This is the output shaft of a right-angle gear unit. It slides over a machine's 30 h6 shaft and passes on 240 Nm at most, both ways, at 200 rpm.

All positions run along the axis from the housing's middle, plus toward the clamping side:
- Two ball bearings 50 × 80 × 16, their inner faces at ±33.
- Ring gear, bore 52 H6, hub from -5.5 to 23.5, pushed toward plus by its teeth. Its keyway suits a 16 × 10 × 28 key.
- A spacer, bore 52.1, between the minus bearing and the hub.
- Seal lips for a 48 mm track, between 52 and 62 on both sides.
- Shrink disc, bore 36, from 73 to 95.

The minus end must stay inside the housing's face at -70. The gear already sits in the housing when the shaft is pressed through it from the plus side. 4,000 a year.

The weakest section is under the shrink disc, 36 mm outside and 30 inside: 240 Nm gives 51 MPa of shear, easy for C45. It is turned from tube, and its seats are ground in one holding so that they run true to each other.

A 59.5 mm collar from 23.5 to 33 takes the gear's thrust and passes it to the plus bearing. The gear's seat is 52.06 mm, a press fit, so that reversals at running torque don't work the gear on its key. Ahead of the seat lies a 51.9 mm pilot. The gear slides along it until the key has entered, and only the last 17 mm are pressed. The keyseat, 6 mm deep, leaves a 4.7 mm wall.

The bore is 30.012 mm on a 30 mm land at each end and 0.3 mm deeper between, so the machine's shaft is guided at both ends and slides freely. The shaft runs from -68 to 97.

The part in FreeCAD (millimetres):

```python
"""Hollow shaft. z = 0 lies in the middle of the housing."""

import FreeCAD as App
import Part
from FreeCAD import Vector

K6 = 0.012  # bearing journals over their nominal size
H7 = 0.012  # the shaft's own bore over its nominal size
SHAFT_D, SHAFT_BORE, SHAFT_END = 50, 30 + H7, 68  # bore 30 H7 for the machine's h6 shaft
OUTPUT_BEARING, OUTPUT_BEARING_Y = (50, 80, 16), 33  # 6010
OUTPUT_SEAL = (48, 80, 10)
RING_SEAT_D, RING_HUB_Y, RING_FIT = 52, (-5.5, 23.5), 0.06  # H6/r6, oiled and pressed cold, so that the gear doesn't work on its key
RING_KEY = (16, 10, 28)
RING_KEY_Y = 9
RING_KEYSEAT = 6
RING_SEAT_START, RING_PILOT_PLAY = 6.5, 0.1  # the gear slides on a pilot until the key's flanks are 3 deep in it
DISC_SEAT_D = 36
DISC_Y = 73
DISC_L = 22
SHAFT_TAIL = DISC_Y + DISC_L + 2


def half_section(points):
    """The (radius, z) outline of a round piece, to revolve about Z."""
    corners = [Vector(r, 0, z) for r, z in points]
    return Part.Face(Part.makePolygon(corners + corners[:1]))


def keyseat(key, shaft_r, depth, z):
    """The seat of a round-ended key, on +X."""
    x, r = shaft_r - depth, key[0] / 2
    low, high = z - key[2] / 2 + r, z + key[2] / 2 - r
    outline = Part.Wire([
        Part.LineSegment(Vector(x, r, low), Vector(x, r, high)).toShape(),
        Part.Arc(Vector(x, r, high), Vector(x, 0, high + r), Vector(x, -r, high)).toShape(),
        Part.LineSegment(Vector(x, -r, high), Vector(x, -r, low)).toShape(),
        Part.Arc(Vector(x, -r, low), Vector(x, 0, low - r), Vector(x, r, low)).toShape(),
    ])
    return Part.Face(outline).extrude(Vector(key[1], 0, 0))


SHAFT_R, RING_SEAT_R, COLLAR_R = (SHAFT_D + K6) / 2, (RING_SEAT_D + RING_FIT) / 2, 29.75
TRACK_R, RING_PILOT_R, JOURNAL_END = OUTPUT_SEAL[0] / 2, (RING_SEAT_D - RING_PILOT_PLAY) / 2, OUTPUT_BEARING_Y + OUTPUT_BEARING[2]
SHAFT_NEAR = [(TRACK_R - 1, -SHAFT_END), (TRACK_R, 3 - SHAFT_END), (TRACK_R, -JOURNAL_END - 2), (SHAFT_R, -JOURNAL_END), (SHAFT_R, 0.5 - OUTPUT_BEARING_Y), (RING_PILOT_R, 2.5 - OUTPUT_BEARING_Y),
              (RING_PILOT_R, RING_SEAT_START - 1), (RING_SEAT_R, RING_SEAT_START), (RING_SEAT_R, RING_HUB_Y[1]), (COLLAR_R - 0.4, RING_HUB_Y[1]), (COLLAR_R, RING_HUB_Y[1] + 0.4)]
SHAFT_FAR = [(COLLAR_R, OUTPUT_BEARING_Y - 0.4), (COLLAR_R - 0.4, OUTPUT_BEARING_Y), (SHAFT_R, OUTPUT_BEARING_Y), (SHAFT_R, JOURNAL_END), (TRACK_R, JOURNAL_END + 2), (TRACK_R, SHAFT_END - 3),
             (TRACK_R - 1, SHAFT_END), (DISC_SEAT_D / 2 + 1.5, SHAFT_END), (DISC_SEAT_D / 2, SHAFT_END + 1.5), (DISC_SEAT_D / 2, SHAFT_TAIL - 0.6), (DISC_SEAT_D / 2 - 0.6, SHAFT_TAIL)]
BORE_LAND, BORE_RELIEF = 30, 0.3  # the bore guides at both ends
SHAFT_INSIDE = [(SHAFT_BORE / 2 + 0.6, SHAFT_TAIL), (SHAFT_BORE / 2, SHAFT_TAIL - 0.6), (SHAFT_BORE / 2, SHAFT_TAIL - BORE_LAND), (SHAFT_BORE / 2 + BORE_RELIEF, SHAFT_TAIL - BORE_LAND - 1),
                (SHAFT_BORE / 2 + BORE_RELIEF, BORE_LAND + 1 - SHAFT_END), (SHAFT_BORE / 2, BORE_LAND - SHAFT_END), (SHAFT_BORE / 2, 1.2 - SHAFT_END), (SHAFT_BORE / 2 + 1.2, -SHAFT_END)]

shaft = half_section(SHAFT_NEAR + SHAFT_FAR + SHAFT_INSIDE).revolve(Vector(0, 0, 0), Vector(0, 0, 1), 360)

result = shaft.cut(keyseat(RING_KEY, RING_SEAT_D / 2, RING_KEYSEAT, RING_KEY_Y))
Part.show(result)
```
